The drive sprocket of a rubber track sits on a shaft that is carried on the hull side. An arm outside the sprocket steadies the shaft's free end against the track's pull.

From the shaft's axis:
- A turned bearing boss holds the shaft's end. Its seat is 66.08 in diameter and 13 long, to be pressed in. The shaft's bearing, 52 in diameter, must slide endwise in the boss.
- One M12 bolt, 152 forward and 29.5 down, holds the arm to the flat end of a 35 mm square block.
- That block is welded to a flat deck, and may lie up to 2 mm too near or too far.
- Pull on the boss: 3 kN, forward or back. The bolt clamps with 40 kN.
- The arm runs inside the track's loop; keep within 90 above and below the axis. From 135 forward, the deck's top lies 47 below the axis; stay above it.
- It comes off whenever a track is changed.

We need 400 a year.

All the fixings lie in one plane, so the arm is a flat profile, laser-cut from 10 mm S235. Only the bore is machined: 66.00 mm, which grips the boss by 0.08 mm. That grip also closes the boss's bearing seat by some 0.03 mm, more than the bearing's play of about 0.02 mm, so in a seat finished beforehand the bearing would no longer slide. The seat is therefore bored to 52 H7 after the boss is pressed in, which costs each arm a second setup. The boss's designer is asked to leave the seat at 51.5 mm until then, so that the tool has 0.25 mm to cut on each side.

If the bolt hole were round, a block welded 2 mm out would force the shaft sideways. The arm therefore has a slot, 17.5 × 12.5 mm, that points at the shaft. It lets the arm move 2.75 mm each way, and turning about the shaft takes up errors across that line. Once tight, friction holds the pull: 40 kN × 0.15 = 6 kN, twice what is needed.

Round the boss the outline has a radius of 46 mm, which leaves 13 mm of steel on each side. The pull there gives 3,000 / (2 × 13 × 10) = 12 MPa. The nose covers nearly the whole end of the block, so the bolt's clamping spreads over it. Its lower edge lies 46 mm below the axis, 1 mm above the deck.

The part in CadQuery (millimetres):

```python
"""Outer arm. Steadies the shaft's end against the track's pull; the shaft's bearings on the hull side take the loads across it."""

from math import atan, degrees
import cadquery as cq

SPROCKET_X = 700
SPROCKET_Z = 262
DECK_TOP = 215
ARM_BOLT = (548, DECK_TOP + 17.5)
ARM_T = 10
ARM_R = 46
ARM_BORE = 66  # the boss is pressed in here, and only then is its bearing seat bored to 52 H7
ARM_SLOT = (17.5, 12.5)

nose, foot = ARM_BOLT[0] - SPROCKET_X, ARM_BOLT[1] - SPROCKET_Z

result = (
    cq.Workplane("XY")
    .moveTo(0, -ARM_R)
    .threePointArc((ARM_R, 0), (0, ARM_R))
    .lineTo(-92, ARM_R)
    .lineTo(nose + 26, foot + 24)
    .lineTo(nose - 19, foot + 16)
    .lineTo(nose - 19, -ARM_R)
    .close()
    .moveTo(0, 0)
    .circle(ARM_BORE / 2)
    .moveTo(nose, foot)
    .slot2D(*ARM_SLOT, angle=degrees(atan(foot / nose)))
    .extrude(ARM_T / 2, both=True)
)
```
